- This plate closes the lower opening at the back of a robot's base and carries its electrical and air inlets. Datum: the opening's centre, x across, y up.
- Base face: flat from x −68 to 68 and y −48 to 45 mm. Four blind M4 threads at x ±50, y ±37.5. A foam seal lies in a 120 × 68 mm recess, 1 mm deep.
- Behind the face the way is 112 × 60 mm for 5 mm, then 91 × 59 mm.
- Connector, size 16 B: flange 113 × 43 mm, back 82 × 33 mm and 12 mm deep behind the flange, four M4 screws on 103 × 32 mm that reach 4 mm past its flange.
- Two air unions, M10×1, 12 mm across flats.
- Load: 0.1 bar from inside, about 80 N. Coolant mist outside.
- 500 a year.

Everything screws into this plate from outside, with no room for nuts once it is on the base. The plate must hold the threads itself. In 4 mm of mild steel an M4 has more than five turns and an M10×1 has four, and the plate stays flat enough to press the foam between its screws.

It is 128 × 87 mm, which covers the seal's recess by 4 mm at the sides and 9.5 mm above and below. The connector sits 9 mm below centre, in a window of 84 × 35 mm. That frees a strip above it for the two unions, at x ±9 and y 21, where their hexagons clear the connector's flange. Both still enter the 91 × 59 mm way behind.

A laser cuts the outline, window and holes from sheet without tooling. The six threads are tapped in a jig. Tumbling takes off the burrs, and zinc guards the steel against mist.

The model, in CadQuery:

```python
"""Connector plate."""

import cadquery as cq

CLEARANCE = {3: 3.4, 4: 4.5, 5: 5.5, 6: 6.6, 8: 9, 10: 11}
LAP_SCREW = 7.5
PANEL_W = 128
PANEL_T = 4
PANEL_LAP = 6
WINDOW_W = 100
INLET_WINDOW = (112, 60)
INLET_AT = (0, -9)
INLET_CUT = (84, 35)
INLET_SCREWS = (103, 32)
AIR_INLETS = [(9, 21), (-9, 21)]


def corners(size, at=(0, 0)):
    return [(at[0] + u * size[0] / 2, at[1] + v * size[1] / 2) for u, v in ((1, 1), (-1, 1), (-1, -1), (1, -1))]


def rounded(width, height, radius, at=(0, 0)):
    return cq.Workplane("XY").center(*at).rect(width, height).extrude(PANEL_T).edges("|Z").fillet(radius)


INLET_PLATE_SCREWS = corners((WINDOW_W, INLET_WINDOW[1] + 2 * LAP_SCREW))
INLET_HOLES = corners(INLET_SCREWS, INLET_AT)

outline = rounded(PANEL_W, INLET_WINDOW[1] + 2 * LAP_SCREW + 2 * PANEL_LAP, 6)
window = rounded(*INLET_CUT, 3, INLET_AT)

piece = (
    outline.cut(window)
    .faces(">Z")
    .workplane(origin=(0, 0, 0))
    .tag("top")
    .pushPoints(INLET_PLATE_SCREWS)
    .hole(CLEARANCE[4])
    # connector screws
    .workplaneFromTagged("top")
    .pushPoints(INLET_HOLES)
    .hole(4)
    # air inlets
    .workplaneFromTagged("top")
    .pushPoints(AIR_INLETS)
    .hole(10)
)

result = piece
```
